Photoresist is dispensed through the shut lid of a spin coater, at its centre or from four sides, and this part provides the five openings, each closed by a push-in plug for a 12 mm hole with a 16 mm flange. It sits in a 66.5 mm hole in the lid's 3 mm polycarbonate window, which has four 3.4 mm holes on a radius of 41 mm; with the window's top as datum, the wafer spins 34 to 57 mm below, and every stream should land near its middle. Resist, PGMEA and acetone wet the part and must not creep into its joint with the window, a bursting wafer may strike it from below with up to 52 J, and 120 a year are required.

Acetone wets this part, so I chose PTFE, which it does not attack. The hub is turned from a slice of rod, and the slanted ports are drilled in a jig.

A 66 mm boss fills the window's hole and rises 7.5 mm above it, with a 3 mm round on its edge. A 96 mm flange, 7 mm thick, lies under the window. It can't pass the 66.5 mm hole, so a blow from below presses it against the window instead of driving it out. Four M3 threads in the flange take screws from above.

A groove 2 mm wide and 1 mm deep faces the window's cut edge. A 1.5 mm O-ring in it is squeezed to 1.25 mm and keeps drips out of the joint.

One 12 mm port is central. The other four start about 20 mm out, where the plugs' flanges clear each other, and lean 15° inward. Their axes meet the wafer 2 to 8 mm from its centre.

The part in OpenSCAD (millimetres):

```openscad
// Hub. Five dispense ports; the outer four aim at the wafer's middle. An O-ring keeps drips out of the joint with the pane.

$fn = 192;
eps = 0.01;

PANE_T = 3;
HUB_R = 33;
HUB_H = 7.5;
HUB_EDGE_R = 3;
HUB_SCREW_R = 41;
HUB_FLANGE_R = 48;
HUB_FLANGE_T = 7;
HUB_RING = [64, 1.5];
HUB_GROOVE_W = 2;
HUB_GROOVE_Z = -2.2;
PLUG_D = 12;
PLUG_FLANGE_D = 16;
PLUG_R = 20;
PLUG_TILT = 15;

PLUG_LIFT = PLUG_FLANGE_D / 2 * sin(PLUG_TILT);

// A hole that runs along -z.
module hole(diameter, depth) {
    translate([0, 0, -depth - eps])
        cylinder(d = diameter, h = depth + 2 * eps);
}

// A groove round the z axis between two diameters, from z up.
module ring_groove(root, outside, z, width) {
    translate([0, 0, z])
        linear_extrude(width)
            difference() {
                circle(d = outside + 2 * eps);
                circle(d = root);
            }
}

module circle_of(radius, count, z = 0, start = 0) {
    for (k = [0 : count - 1])
        rotate([0, 0, start + 360 * k / count])
            translate([radius, 0, z])
                children();
}

// A cylinder from z = 0 up, with its top edge rounded.
module rounded_cylinder(radius, height, edge_r) {
    rotate_extrude()
        hull() {
            square([radius, height - edge_r]);
            square([radius - edge_r, height]);
            translate([radius - edge_r, height - edge_r])
                circle(edge_r);
        }
}

module plugs() {
    translate([0, 0, HUB_H])
        children();
    circle_of(PLUG_R, 4, HUB_H + PLUG_LIFT)
        rotate([0, PLUG_TILT, 0])
            children();
}

module hub() {
    difference() {
        union() {
            translate([0, 0, -PANE_T - eps])
                rounded_cylinder(HUB_R, PANE_T + HUB_H + eps, HUB_EDGE_R);
            translate([0, 0, -PANE_T - HUB_FLANGE_T])
                cylinder(r = HUB_FLANGE_R, h = HUB_FLANGE_T);
        }
        ring_groove(HUB_RING[0], 2 * HUB_R, HUB_GROOVE_Z, HUB_GROOVE_W);
        circle_of(HUB_SCREW_R, 4, -PANE_T, 45)
            hole(3, HUB_FLANGE_T);
        plugs()
            hole(PLUG_D, 2 * (HUB_H + HUB_FLANGE_T));
    }
}

hub();
```
